The console of a laser cutter is a bent skin that needs its inner side closed. That side must also tie the cabinet's deck to a door jamb. In mm, with x from the machine's right side, y from its rear and z from the ground, the skin runs through (1002, 1051), (1018, 1093), (1315, 1093), (1345, 1073), (1390, 892) and (1390, 95). The visible face lies at x = 230, and a lid passes 2 mm beyond it. The jamb's front is at y = 1350, with M5 screws from behind at x = 205, z = 290, 520 and 800. The deck's top is at z = 1050 and ends at y = 1310; its edge flange hangs to z = 995 in the same plane, x = 230. Two M5 screws come up through it at x = 215, y = 1215 and 1285. They bring 70 N down in use, and up to 1 kN if the lid drops. One per machine, 300 a year.

With a lid passing 2 mm away, nothing may stand proud of the face. All fastening therefore sits on two 35 mm flanges folded inward, one on the jamb and one on the deck. Clinch nuts in them take the screws, which come from inside.

The piece is 2 mm DC01, laser cut to the skin's line, folded, then welded to the skin and coated with it. A step in the outline clears the deck's hanging flange, which lies in the same plane. That flange ends at y = 1310. Deck and console are welded separately, so an edge at 1310 too would leave no gap for their errors; the step's upright edge stands at y = 1312, for a gap of 2 mm.

That step makes the weak spot. At z = 975 only 19 mm remains between the step and the sloping front. In use, 70 N acts about 110 mm away: 7,700 N·mm on a section modulus of 125 mm³, or 61 MPa for the cheek alone. A 1 kN shock gives 110,000 N·mm, or 880 MPa. The welded skin raises the modulus to about 220 mm³, which still leaves 500 MPa, and the deck is too limber to take much. DC01 yields at 280 MPa at most, so with the sheet alone a dropped lid would bend the neck.

A 12 mm plate of S235 is therefore welded flat to the cheek's inside before the skin goes on. It covers the cheek above z = 780 and ahead of y = 1312, 0.5 mm or more clear of the skin, and clear of the jamb flange's bend. Its welds run along the rear and lower edges only, so that no bead keeps the skin off, and are ground flush at the step. At the neck it is 16.9 mm wide: 12 × 16.9² / 6 = 571 mm³, so it takes the shock alone at 193 MPa, under its yield of 235 MPa. It adds 0.96 kg. This needs a drop test.

The model, in build123d:

```python
"""Inner cheek. Screwed to the jamb, it carries the right deck's inner corner, on which the lid and its gas spring bear."""

import math
from build123d import *

PX = (1, 0, 0)
NY = (0, -1, 0)
PZ = (0, 0, 1)
NZ = (0, 0, -1)
HERE = Location()
CUT = Mode.SUBTRACT
CLINCH_HOLE = {3: 4.2, 4: 5.4, 5: 6.4}  # for hardened clinch nuts, which bear their screw's full load
SKIN = 1.5
WALL = 2
MITRE_GAP = 0.4  # between two flanges that are butt welded
FRONT = 1370
TOP = 1050
SKIRT = 105
FLOOR = 195
BEVEL = 60
KNEE = FRONT - BEVEL
OPENING = 230
DECK_DROP = 55
CONSOLE_TOP = 1093
COLUMN_Y = 1390
COLUMN_FOOT = SKIRT - 10
CONSOLE_LINE = [(1002, TOP + 1), (1018, CONSOLE_TOP), (1315, CONSOLE_TOP), (1345, 1073), (COLUMN_Y, 892), (COLUMN_Y, COLUMN_FOOT)]
CHEEK_FLANGE, DECK_SCREW_INSET, DECK_SCREW_PITCH = 35, 15, 70
DOOR_DEEP = 20
JAMB_TOP = 835
BUMPER_Y = 1250


def at(x, y, z, up=PZ, along=None):
    """A place whose z points along up. On an upright face its y points to the sky."""
    along = along or (PX if abs(up[2]) > 0.99 else Vector(PZ).cross(Vector(up)))
    return Plane((x, y, z), x_dir=along, z_dir=up).location


def each(places, spots):
    return [p * s for p in places for s in spots]


def about(middle, size):
    return middle - size / 2, middle + size / 2


def on_x(x, points):
    return [(x, y, z) for y, z in points]


def on_y(y, points):
    return [(x, y, z) for x, z in points]


def on_z(z, points):
    return [(x, y, z) for x, y in points]


def rect(x, y, z):
    """A rectangle: one coordinate is a number, the two others are spans."""
    (a0, a1), (b0, b1) = (v for v in (x, y, z) if isinstance(v, tuple))
    corners = [(a0, b0), (a1, b0), (a1, b1), (a0, b1)]
    return on_x(x, corners) if not isinstance(x, tuple) else on_y(y, corners) if not isinstance(y, tuple) else on_z(z, corners)


def sketch(points, r=0):
    face = Face(Wire.make_polygon(points))
    return face.fillet_2d(r, face.vertices()) if r else face


def boss(d, z0, z1, places=(HERE,), mode=Mode.ADD):
    """A round from z0 to z1 at each place."""
    with Locations(*each(places, [Pos(0, 0, (z0 + z1) / 2)])):
        Cylinder(d / 2, abs(z1 - z0), mode=mode)


def drill(d, depth, places=(HERE,), start=0):
    """A hole under each place, from start to depth."""
    boss(d, -start, -depth, places, CUT)


def ring_of(points):
    return list(zip(points, points[1:] + points[:1]))


def normal_of(points):
    return sum(((a - points[0]).cross(b - points[0]) for a, b in ring_of(points)), Vector()).normalized()


def span_on(a, way, p, q):
    """Where p-q lies along the line through a, if it lies on it."""
    if (p - a).cross(way).length + (q - a).cross(way).length < 1e-4:
        return sorted(((p - a).dot(way), (q - a).dot(way)))


def shared_edge(wall, other):
    """The stretch of edge that two walls share, as the first runs round, and whether the other runs the same way."""
    for a, b in ring_of(wall):
        way = (b - a).normalized()
        for p, q in ring_of(other):
            if (span := span_on(a, way, p, q)) and (hi := min(span[1], (b - a).length)) - (lo := max(span[0], 0)) > 1:
                return a + way * lo, a + way * hi, (q - p).dot(way) > 0


def set_back(wall, a, b, depth, t):
    """What a wall gives up along a-b for a bend, with a relief where the bend ends inside the wall."""
    normal, way = normal_of(wall), (b - a).normalized()
    inward, strips, ends = normal.cross(way), [], []
    corners = [q for (p, q), (_, r) in ring_of(ring_of(wall)) if (q - p).cross(r - q).dot(normal) > 1e-6]
    for end, out in ((a, -way), (b, way)):
        free = any((end - c).length < 1e-4 for c in corners)
        ends.append(end + out * 4 * depth * free)
        if not free:
            strips.append([end + out * u + inward * v for u, v in ((0, -300), (t, -300), (t, depth + t), (0, depth + t))])
    return [sketch(s) for s in [*strips, [ends[0] - inward, ends[1] - inward, ends[1] + inward * depth, ends[0] + inward * depth]]]


def fold(t, out, *outlines, welded=False):
    """Sheet metal from the sharp outlines of one of its two skins. The first faces out; each later one is a flange on the
    first wall that it shares an edge with, bent at an inside radius of t. Other shared edges stay open corners, but for welded mitres."""
    walls = [[Vector(p) for p in o] for o in outlines]
    if normal_of(walls[0]).dot(Vector(out)) < 0:
        walls[0].reverse()
    strips, bends = [[] for _ in walls], []
    for i, wall in enumerate(walls):
        met = [(j, edge) for j in range(i) if (edge := shared_edge(walls[j], wall))]
        if met and met[0][1][2]:
            wall.reverse()
        for j, (a, b, _) in met:
            n0, n1 = normal_of(walls[j]), normal_of(wall)
            convex, angle = n1.cross(a - b).dot(n0) < 0, n0.get_angle(n1)
            depth = (2 * t if convex else t) * math.tan(math.radians(angle / 2))
            if j == met[0][0]:
                bends.append((j, i, a, b, depth, angle, n0 * (-2 * t if convex else t), n0.cross(n1)))
            else:
                depth = max(depth, MITRE_GAP / 2 if welded else t)
            strips[j] += set_back(walls[j], a, b, depth, t)
            strips[i] += set_back(wall, b, a, depth, t)
    faces = [sketch(w).cut(*s).faces()[0] if s else sketch(w) for w, s in zip(walls, strips)]
    for face, wall in zip(faces, walls):
        extrude(face, amount=t, dir=-normal_of(wall))
    for j, i, a, b, depth, angle, centre, axis in bends:
        way, lo, hi = (b - a).normalized(), 0, (b - a).length
        for k, hand in ((i, -1), (j, 1)):
            root = a + normal_of(walls[k]).cross(way) * hand * depth
            spans = [s for e in faces[k].edges() if (s := span_on(root, way, e @ 0, e @ 1))]
            lo, hi = max(lo, min(s[0] for s in spans)), min(hi, max(s[1] for s in spans))
        p, q, thick = root + way * lo, root + way * hi, normal_of(walls[j]) * t
        revolve(sketch([p, q, q - thick, p - thick]), Axis(root + centre, axis), angle)


JAMB_FACE = FRONT - DOOR_DEEP
STEP_Y = KNEE + 2  # the deck's flange ends at KNEE
PLATE, PLATE_FOOT, PLATE_INSET = 12, 780, 2  # S235, welded inside the neck; the inset clears the console's skin
# Down the front along the skin, and back up past the jamb flange's bend and its relief
plate = [(STEP_Y, CONSOLE_TOP - PLATE_INSET), *[(y - PLATE_INSET, z - PLATE_INSET) for y, z in CONSOLE_LINE[3:5]], (COLUMN_Y - PLATE_INSET, PLATE_FOOT),
         (JAMB_FACE + 7, PLATE_FOOT), (JAMB_FACE + 7, JAMB_TOP + 5), (JAMB_FACE, JAMB_TOP + 5), (JAMB_FACE, TOP - DECK_DROP - 20), (STEP_Y, TOP - DECK_DROP)]
COLUMN_SCREWS = [at(OPENING - 25, JAMB_FACE - WALL, z, NY) for z in (290, 520, 800)]
DECK_SCREWS = [at(OPENING - DECK_SCREW_INSET, y, TOP - SKIN, NZ) for y in about(BUMPER_Y, DECK_SCREW_PITCH)]

flange = (OPENING - CHEEK_FLANGE, OPENING)
with BuildPart() as p:
    fold(WALL, PX, on_x(OPENING, [(CONSOLE_LINE[0][0], TOP), *CONSOLE_LINE[1:], (JAMB_FACE, COLUMN_FOOT), (JAMB_FACE, TOP - DECK_DROP - 20), (STEP_Y, TOP - DECK_DROP), (STEP_Y, TOP)]),
         rect(flange, JAMB_FACE, (FLOOR + 20, JAMB_TOP)), rect(flange, (CONSOLE_LINE[1][0], STEP_Y - WALL), TOP))
    extrude(sketch(on_x(OPENING - WALL - PLATE, plate)), amount=PLATE, dir=PX)
    drill(CLINCH_HOLE[5], 6, COLUMN_SCREWS + DECK_SCREWS)

result = p.part
```
